A rubber bellows covers the push rod of a feed cylinder. Each of its ends needs a seat, one on a fixed flange and one on the moving driver, and the same part should serve both: 48 a year.

Datum is the rod's axis and the mounting face. Both mounting faces have a 25 mm pilot bore, at least 3.5 mm deep, and two M4 threads 10 mm deep, 16.5 mm to each side of the axis. The rod is 18 mm thick. At the flange, a lock nut 18.5 mm over corners reaches into the part.

The bellows' cuff fits a 44 mm seat and is 7 mm wide, with a clip round it. Its folds are 66 mm outside. They stretch by 60 mm at each stroke and must not rub on the mounting face. Air has to pass along the rod.

The part is round and carries only the pull of a rubber bellows, so it is turned from 60 mm aluminium 6061-T6 bar. Only the two screw holes need the mill.

A 3 mm spigot, 0.04 mm under the 25 mm pilot, centres it on either face. The 20 mm bore clears the lock nut's corners by about 0.75 mm and leaves a 1 mm gap round the rod for air.

A rim 56 mm across and 7 mm thick stands between the mounting face and the cuff, and keeps the folds off that face. The cuff's seat follows: 44 mm across and 7 mm long, as wide as the cuff.

The M4 screws go in from the seat's end, where the bellows hides them. Their heads are sunk 6 mm, which leaves 1.5 mm of wall to the seat's outside and 2.5 mm to the bore. M4 × 16 screws then reach 8 mm into the threads.

The part in build123d (millimetres):

```python
"""Large collar."""

import math
from typing import NamedTuple
from build123d import *

MZ = (0, 0, -1)
DOWN = (Align.CENTER, Align.CENTER, Align.MAX)
EDGE = 0.5  # chamfer on milled and turned edges
LEAD = 0.4  # chamfer at the mouth of a hole
DRILL_POINT = 140
CLEARANCE = {4: 4.5, 5: 5.5, 6: 6.6, 8: 9, 10: 11}
COUNTERBORE = {4: 8, 5: 9.5, 6: 11, 8: 15}
COLLAR_D, COLLAR_T = 56, 7
COLLAR_SEAT_D, COLLAR_SEAT_L, COLLAR_SPIGOT_D, COLLAR_SPIGOT_L, COLLAR_BORE, COLLAR_SCREW_R = 44, 7, 25, 3, 20, 16.5
COLLAR_SINK, PILOT_PLAY = 6, 0.04


class Holes(NamedTuple):
    """Equal holes, drilled the same way."""
    way: tuple
    at: list  # their mouths
    drill: float
    depth: float  # at the drill's full diameter
    through: bool = False
    finish: str = ""  # "tap" or "ream"
    size: float = 0
    size_depth: float = 0
    pitch: float = 0
    sink: float = 0  # counterbore
    sink_depth: float = 0
    lead: float = LEAD

    @property
    def point(self):
        return self.drill / 2 / math.tan(math.radians(DRILL_POINT / 2))

    @property
    def mouth(self):
        return self.sink or self.size or self.drill


def drilled(d, depth, way, at, through=False, sink=0, sink_depth=0, lead=LEAD):
    return Holes(way, at, d, depth, through, sink=sink, sink_depth=sink_depth, lead=lead)


def counterbored(size, wall, way, at, sink_depth=None):
    """For socket screws, whose heads lie just under the face."""
    return drilled(CLEARANCE[size], wall, way, at, True, COUNTERBORE[size], sink_depth or size + 0.4)


def on_z(z, spots):
    return [Vector(x, y, z) for x, y in spots]


def grid(u, v, pitch_u=0, pitch_v=0, count_u=2, count_v=2):
    """Spots centred on (u, v); without a pitch there is one row."""
    row = lambda middle, pitch, count: [middle + pitch * (k - (count - 1) / 2) for k in range(count)] if pitch else [middle]
    return [(a, b) for a in row(u, pitch_u, count_u) for b in row(v, pitch_v, count_v)]


def cut_holes(table):
    """Cuts each set of holes in the piece that is being built."""
    for h in table.values():
        mouths = [Plane(spot, z_dir=-Vector(h.way)) for spot in h.at]
        with Locations(*mouths):
            for d, depth in ((h.drill, h.depth), (h.size, h.size_depth), (h.sink, h.sink_depth)):
                if d:
                    Cylinder(d / 2, depth, align=DOWN, mode=Mode.SUBTRACT)
            if h.lead:
                Cone(h.mouth / 2, h.mouth / 2 + h.lead, h.lead, align=DOWN, mode=Mode.SUBTRACT)
        if not h.through:
            with Locations(*[mouth.offset(-h.depth) for mouth in mouths]):
                Cone(0, h.drill / 2, h.point, align=DOWN, mode=Mode.SUBTRACT)


COLLAR_HOLES = {"screws": counterbored(4, COLLAR_T + COLLAR_SEAT_L, MZ, on_z(COLLAR_T + COLLAR_SEAT_L, grid(0, 0, 2 * COLLAR_SCREW_R)), COLLAR_SINK)._replace(lead=0)}


def turned(corners, axis=Axis.Z):
    """Adds a half section, given as (radius, place along the axis), turned about X or Z."""
    with BuildSketch(Plane.XZ if axis == Axis.Z else Plane.XY) as half:
        Polygon(*(corners if axis == Axis.Z else [(x, r) for r, x in corners]), align=None)
    revolve(half.sketch, axis)


def large_collar_section():
    bore, spigot, rim, seat, top = COLLAR_BORE / 2, (COLLAR_SPIGOT_D - PILOT_PLAY) / 2, COLLAR_D / 2, COLLAR_SEAT_D / 2, COLLAR_T + COLLAR_SEAT_L
    return [(bore, -COLLAR_SPIGOT_L), (spigot - EDGE, -COLLAR_SPIGOT_L), (spigot, EDGE - COLLAR_SPIGOT_L), (spigot, 0), (rim - EDGE, 0), (rim, EDGE),
            (rim, COLLAR_T - EDGE), (rim - EDGE, COLLAR_T), (seat, COLLAR_T), (seat, top - EDGE), (seat - EDGE, top), (bore, top)]


with BuildPart() as collar:
    turned(large_collar_section())
    cut_holes(COLLAR_HOLES)

result = collar.part
```
